We need a cushion for the end stops of a robot arm, one design for all three stops. Each stop is a steel block with a cushion on both end faces. That makes six per robot and 2,400 a year.

Two of the blocks have end faces 34 mm wide and 24 mm high; the third's are 68 × 44 mm. The strikers cover the face from about 5 mm above the block's foot to beyond its top. Two are flat lugs, which arrive some 20° out of parallel; the third is a round 40 mm pin.

At the end of normal travel a striker is still at least 28 mm from the end face, and it must not touch the cushion there. The cushion softens contact at creeping speed. A full-speed overrun can press with 89 kN; the cushion may be lost then, but must be cheap to replace. Expect coolant, oil and chips.

The 28 mm of free space sets the thickness. At 24 mm the pad stays 4 mm clear in normal travel, and still has depth to give when a tilted lug catches its edge first.

The smaller blocks set the other two sizes. The pad is 34 mm wide, like their end faces, and 22 mm high, which leaves 1 mm at top and bottom of the 24 mm face. The same pad then fits the larger block as well.

I choose polyurethane (TPU) because it is tough and stands oil. It must be a polyether grade, as polyester ones slowly break down in water-based coolant. A plain block can be sawn from strip, so 2,400 a year need no mould. It has no holes: glued on, it has no screw head for a striker to hit.

It can't survive the worst blow. 89 kN on 34 × 22 mm is 119 MPa, which will crush or tear it. It is then scraped off and a new one glued on.

CAD program (build123d, mm):

```python
"""Stop pad."""

from build123d import *

PAD_L, PAD_W, PAD_H = 24, 34, 22

with BuildPart() as pad:
    Box(PAD_L, PAD_W, PAD_H)

result = pad.part
```
